An emergency stop button has to sit on a gantry post, 1,400 mm above the floor and 40 mm to one side of the post's centre line.

The post is a 200 mm square tube with a 12 mm wall and 14 mm corner radii. Its walls have no holes here, and should stay that way, because the hall is damp. The button's box has a base 110 mm high and 70 wide, with 6 mm corner radii, 4 mm thick ears and two 5.5 mm holes, 90 mm apart on its vertical centre line. It comes with M5 × 12 screws and 0.6 mm lock washers.

People will hit the button hard: take 300 N in any direction, 62 mm from the base. Design what goes between post and box. One per machine, 20 a year.

Threads cut through the post's wall would let damp in, so the threads go into a separate pad welded on the outside. It is laser-cut S235, like the post, and is tapped after welding so that heat and spatter don't spoil the threads.

The pad has the length and width of the box's base, 110 × 70 mm, so that no edge sticks out to catch sleeves or dust. Its corners are rounded to 6 mm like the base's; square ones would stand 2.5 mm out past the box's. It reaches 75 mm from the post's centre line; the flat face ends at 86, which leaves 11 mm for the weld.

Of a 12 mm screw, 7.4 mm is left below the ear and washer. A 10 mm plate takes that without the tip touching the post, and the M5 holes can go right through. The worst case is a 300 N pull at 62 mm, sideways and slanting about 30° away from the post: it tips the box about its long edge, 35 mm from the screws, and loads each with about 305 N, which is little for M5.

CAD program (CadQuery, mm):

```python
"""Stop button pad, about the middle of its back, which lies on the post; +x is up, +z away from the post."""

import cadquery as cq

STOP_PAD = (110, 70, 10)
STOP_HOLES = [(-45, 0), (45, 0)]

result = (
    cq.Workplane("XY")
    .box(*STOP_PAD, centered=(True, True, False))
    .edges("|Z")
    .fillet(6)  # the corners of the box's base
    .faces(">Z")
    .workplane(origin=(0, 0, 0))
    .pushPoints(STOP_HOLES)
    .hole(5)
)
```
